Design the bracket that carries a turntable for samples in a vacuum coater.

- It stands out from the flat front of a tilting yoke of 304 stainless steel, 32 mm wide, and is joined to it for good.
- Datum: the tilt axis, level, and the turntable's upright axis, 46 mm in front of the yoke's face.
- On that face a 15 mm washer and a screw head surround the tilt axis. The yoke reaches 44 mm below it.
- The turntable has a 15 mm shoulder that rests 9 mm below the tilt axis, and under it an 8 mm stem 10.6 mm long. A washer is screwed to the stem's end, over a wave washer that needs 0.6 mm.
- Load: 0.15 kg of turntable and sample, and a hand's 10 N at its far edge, 86 mm from the yoke.
- High vacuum, glow discharge, hot sources nearby.
- Yearly need: 100.

This is a short cantilever with a bearing at its end. It is milled from 304 so that it can be welded to the yoke of the same steel; the two are passivated together afterwards.

The bar is 16 mm wide, which supports the turntable's 15 mm shoulder and the washers beneath all round. Its thickness follows from the stem: 10.6 mm less the 0.6 mm for the wave washer leaves 10 mm. The wave washer then draws the shoulder down onto the arm, and the turntable keeps the angle it is given.

The top face lies 9 mm below the tilt axis and so passes 1.5 mm under the pivot's washer. A fillet weld along the top edge would run into that washer, so the arm is welded to the yoke down its two sides only. The joint stays open above and below, where it can be rinsed and pumped out. The stem turns in a reamed hole of 8.1 mm, and the bar ends 9 mm beyond its centre with corners of 6 mm radius.

Strength is no issue. At the yoke the moment is 1.5 × 46 + 10 × 86 = 930 N mm, and on a section of 16 × 10 mm that gives 930 / 267 = 3.5 MPa. The two welds, 10 mm long with a throat of 2 mm, see 930 / 67 = 14 MPa.

The part in CadQuery (millimetres):

```python
"""Holder arm."""

import cadquery as cq

YOKE_Y = -58
YOKE_T = 12
YOKE_ARM = (-19, -9)

result = (
    cq.Workplane("XY", origin=(0, 0, YOKE_ARM[0]))
    .moveTo(-8, YOKE_Y + YOKE_T)
    .lineTo(8, YOKE_Y + YOKE_T)
    .lineTo(8, 9)
    .lineTo(-8, 9)
    .close()
    .extrude(YOKE_ARM[1] - YOKE_ARM[0])
    .edges("|Z and >Y")
    .fillet(6)
    .faces(">Z")
    .workplane(origin=(0, 0, 0))
    .hole(8.1)
)
```
